- Right-hand jaw and left-hand handle of tile nippers; swings freely. 50,000 a year.
- Origin: pivot axis, joint plane; x right, y to the jaw, z to the front, mm. Swing: -9.5° open, +1.5° shut.
- Rivet: journal 9.9 across, from z = 0.01 to -4.88, then a 14 head. Wanted: 0.2 end play. Hardened parts may bow 0.08.
- Crossing lever, in front of z = 0. Open, its 2 mm deep shoulder bears on a plane 12.7 from the pivot, normal 160° from x; its rim bears along 129° to x, from (15.5, 1) down. Shut, contact is at mid-tool, y = -45.
- Carbide tip 20 x 8 x 2: edge (2, 34), z -5.5 to 14.5, face falling rightward at 51°.
- Spring: bore 6.8, seat (-7.8, -44.5), axis right and 10° down.
- Grip: TPE, pushed over the handle from its end up to y = -49.5; bore 0.3 under the handle all round.
- Forces: 300 N at y = -130; 1,150 N at the edge.
- Site dust and damp.

Free turning is settled at the pivot. The bore is 10 mm, 0.1 mm over the journal. A spot face 14.5 mm wide and 0.8 mm deep takes the head and leaves 4.69 mm of cheek on a 4.89 mm journal, which gives the 0.2 mm of end play and absorbs the bow.

The jaw reaches 14.5 mm forward of the joint plane while the cheek lies behind it, so a bite at the front end of the tip bends the corner between lap and shoulder open. That corner has a 1 mm radius. It is the most stressed place on the lever and should be fatigue tested.

The changing section suits a forging, in C45 hardened to about 44 HRC and painted black. The back runs level from jaw to cheek, then ramps into a 7.5 mm handle. A 7 mm post on the parting plane holds the spring, and its flat end stops the closing swing. The flat under the cheek's rim stops the opening.

CAD program (CadQuery, mm):

```python
"""Rear lever."""

import cadquery as cq
from math import cos, radians, sin, tan

OPEN = 9.5
SWING = 22  # degrees from open to shut, edges from 15.2 to 2.2 apart
DRAFT, EDGE_R, BLEND_R = 5, 1.5, 2.5
OUTLINE = [(4.5, 38, 3), (-18, 38, 25), (-28.5, 35, 3.5), (-28.5, 0.5, 34), (3, -18.5, 25),  # jaw, lower edge of the cheek
           (19.5, -109, 60), (13, -152, 50), (17, -168.5, 15), (22.5, -178, 2.5),  # inside of the handle, its end
           (25, -167.5, 15), (23, -152, 70), (28.5, -114, 80),  # outside of the handle
           (15, 10, 23), (-13, 17, 5)]  # upper edge of the cheek, throat
CHEEK, HANDLE = 5.5, 3.75  # thickness of a cheek, and half the thickness of a handle
JAW_FRONT, SHELF, ROOT = 14.5, 8.5, 2  # heights of the jaw's face, its shelf and its root beside the lap
JAW_SLANT, JAW_RAMP = 5, (29.5, 22)  # ramps run from y to y, at a slant
ROOT_SLANT, ROOT_RAMP, NECK_RAMP = 20, (18.5, 13.5), (-22, -38)
BACK_CENTRE, BACK_WIDTH = (-8, 3), 21  # the ellipse (x, z) that rounds the jaw's back
POST_D, POST_LENGTH, POST_SEAT, POST_TILT = 7, 7.4, (7.8, -44.5), 10
EDGE, SLOPE, EDGE_ANGLE = (-2, 34), 51, 80  # cutting edge; the jaw's inner slope; the wedge
CROWN, CROWN_KNEE, CROWN_FALL, CROWN_R = 35.2, -19, 17, 60
THROAT, THROAT_R = (-11, 16), (6, 4.5)
JAW = [(CROWN_KNEE - 15, CROWN - 15 * tan(radians(CROWN_FALL)), 0), (CROWN_KNEE, CROWN, CROWN_R),
       (EDGE[0] + (CROWN - EDGE[1]) / tan(radians(SLOPE)), CROWN, 0),
       (THROAT[0], EDGE[1] - (EDGE[0] - THROAT[0]) * tan(radians(SLOPE)), THROAT_R[0]), (*THROAT, THROAT_R[1]), (0, THROAT[1], 0)]
TIP_WIDTH = 8
TIP_THICK = 2
BRAZE = 0.1
SEAT = cq.Location((*EDGE, 0), (0, 0, 1), SLOPE)  # x up the slope, y into the jaw
LAP_GAP, LAP_END = 0.02, -21
LAP_R, RIM_TURN, RIM_RUN_OUT = 1, 40, 10  # radius at the root of each lap, and the way of the chamfer on the other cheek that clears it
FLAT_TURN, FLAT_X = 20, 12.7
FLAT = cq.Location((0, 0, 0), (0, 0, 1), FLAT_TURN) * cq.Location((FLAT_X, 0, 0))  # x out of the flat, y along it
FLAT_DEPTH, FLAT_LENGTH, STOP_SPAN = ROOT + 0.7, 40, (-18, -9)
OPENED = cq.Location((0, 0, 0), (0, 0, 1), 2 * OPEN)
SHOULDER = [(-p[0], p[1]) for p in ((OPENED * FLAT * cq.Location((0, y, 0))).toTuple()[0] for y in STOP_SPAN)] + [(-12, 7.5), (-7.2, 11.8)]
STOP = cq.Location((0, 0, 0), (0, 0, 1), SWING / 2 - OPEN) * cq.Location((0, POST_SEAT[1] - 1, 0))  # the posts butt on flat ends as the closing stop
BORE = 10
SPOT_D = 14.5
SPOT_DEPTH = 0.8


def rounded(corners):
    """The sketch through corners (x, y, radius)."""
    s = cq.Sketch().polygon([c[:2] for c in corners + corners[:1]])
    for x, y, r in corners:
        if r:
            s = s.reset().vertices(cq.selectors.NearestToPointSelector((x, y, 0))).fillet(r)
    return s.reset()


def half(*views):
    """What one die forms: the drafted outline under side views (slant, rows of (y, height)), with its edge rounded."""
    body = cq.Workplane("XY").placeSketch(rounded(OUTLINE)).extrude(JAW_FRONT + 1, taper=DRAFT)
    for slant, (first, *bends, last) in views:
        above = rounded([(*first, 0), *[(*b, BLEND_R) for b in bends], (*last, 0), (last[0], 20, 0), (first[0], 20, 0)])
        body = body.cut(
            cq.Workplane("YZ", origin=(-60, 0, 0)).placeSketch(above).extrude(120)
            .rotate((0, 0, 0), (0, 0, 1), slant)
        )
    walls = body.faces().filter(lambda f: abs(f.normalAt().z) < 0.2)
    return walls.edges().filter(lambda e: min(v.Z for v in e.Vertices()) > 1).fillet(EDGE_R)


def ramp(span, before, after, start, end):
    """A side view from y = start to end that changes its height over span."""
    return [(start, before), (span[0], before), (span[1], after), (end, after)]


def forging():
    """The trimmed forging, with its cheek behind."""
    front = half(
        (JAW_SLANT, ramp(JAW_RAMP, JAW_FRONT, SHELF, 50, 0)),
        (ROOT_SLANT, ramp(ROOT_RAMP, SHELF, ROOT, JAW_RAMP[1], -10)),
        (0, ramp(NECK_RAMP, ROOT, HANDLE, 0, -200)),
    )
    back = half((0, ramp(NECK_RAMP, CHEEK, HANDLE, 50, -200)))

    # rounded back of the jaw
    corner = (
        cq.Sketch().push([(-15, 10)]).rect(30, 20).reset()
        .ellipse(BACK_WIDTH, JAW_FRONT - BACK_CENTRE[1], mode="s")
    )
    jaw_back = (
        cq.Workplane("XZ", origin=(BACK_CENTRE[0], 0, BACK_CENTRE[1]))
        .placeSketch(corner).extrude(-50)
    )

    # spring post
    post = (
        cq.Workplane(cq.Plane(cq.Location((*POST_SEAT, 0), (0, 0, 1), POST_TILT)))
        .moveTo(POST_LENGTH, 0)
        .lineTo(POST_LENGTH, POST_D / 2)
        .lineTo(POST_D / 2 - POST_LENGTH, POST_D / 2)
        .tangentArcPoint((-POST_LENGTH, 0), relative=False)
        .close()
        .revolve(360, (0, 0, 0), (1, 0, 0))
    )
    return front.union(back.mirror("XY")).cut(jaw_back).union(post)


def jaw_waste():
    """What is cut off round crown, slope and throat."""
    outline = rounded(JAW + [(10, THROAT[1], 0), (10, 45, 0), (JAW[0][0], 45, 0)])
    return cq.Workplane("XY", origin=(0, 0, -20)).placeSketch(outline).extrude(40)


def lap_waste():
    """What is cut off for the lap. A bite at either end of the edges bends one lap's root open, so both are rounded."""
    return (
        cq.Workplane("XY", origin=(0, 0, -LAP_GAP / 2))
        .moveTo(*SHOULDER[1])
        .threePointArc(SHOULDER[2], SHOULDER[3])
        .lineTo(SHOULDER[3][0], 20)
        .lineTo(25, 20)
        .lineTo(25, LAP_END)
        .lineTo(SHOULDER[0][0], LAP_END)
        .lineTo(*SHOULDER[0])
        .close()
        .extrude(10)
        .faces("<Z").edges().fillet(LAP_R)
    )


def rim_waste():
    """Chamfer beside the cheek's rim, on its lap: along the flat, round the pivot, and straight on."""
    r, start, z = FLAT_X + LAP_R, -FLAT_LENGTH / 2 - LAP_R, -LAP_GAP / 2
    middle, end = radians(RIM_TURN / 2), radians(RIM_TURN)
    way = (
        cq.Workplane("XY", origin=(0, 0, z))
        .moveTo(r, start)
        .lineTo(r, 0)
        .threePointArc((r * cos(middle), r * sin(middle)), (r * cos(end), r * sin(end)))
        .polarLine(RIM_RUN_OUT, 90 + RIM_TURN)
        .wire()
    )
    return (
        cq.Workplane("XZ", origin=(r, start, z))
        .polygon(4, 4 * LAP_R)
        .sweep(way)
        .rotate((0, 0, 0), (0, 0, 1), FLAT_TURN)
    )


def lever():
    """The forging with its jaw, tip seat, lap and both stops milled, and its nose ground with the tip."""
    # step for the tip
    step = (
        cq.Workplane(cq.Plane(SEAT * cq.Location((-TIP_WIDTH - BRAZE, TIP_THICK + BRAZE - 5, 0))))
        .box(2 * TIP_WIDTH, 5, 40, centered=(False, False, True))
    )
    # the tip's bevel runs on over the nose
    bevel = (
        cq.Workplane(cq.Plane(SEAT * cq.Location((0, 0, 0), (0, 0, 1), 90 - EDGE_ANGLE)))
        .box(TIP_THICK, TIP_WIDTH, 40, centered=(False, False, True))
    )
    # end of the post
    post_end = (
        cq.Workplane(cq.Plane(STOP * cq.Location((-POST_D / 2, 0, 0))))
        .box(POST_D, 2 * POST_D, 40)
    )
    # flat of the opening stop
    flat = (
        cq.Workplane(cq.Plane(FLAT))
        .center(2.5, 0)
        .rect(5, FLAT_LENGTH)
        .extrude(-FLAT_DEPTH)
    )
    return (
        forging()
        .cut(jaw_waste())
        .cut(step)
        .cut(bevel)
        .cut(post_end)
        .cut(lap_waste())
        .cut(flat)
        .cut(rim_waste())
    )


result = (
    lever()
    .mirror("YZ")
    .copyWorkplane(cq.Workplane(cq.Plane((0, 0, -CHEEK), (1, 0, 0), (0, 0, -1))))
    .cboreHole(BORE, SPOT_D, SPOT_DEPTH)
)
```
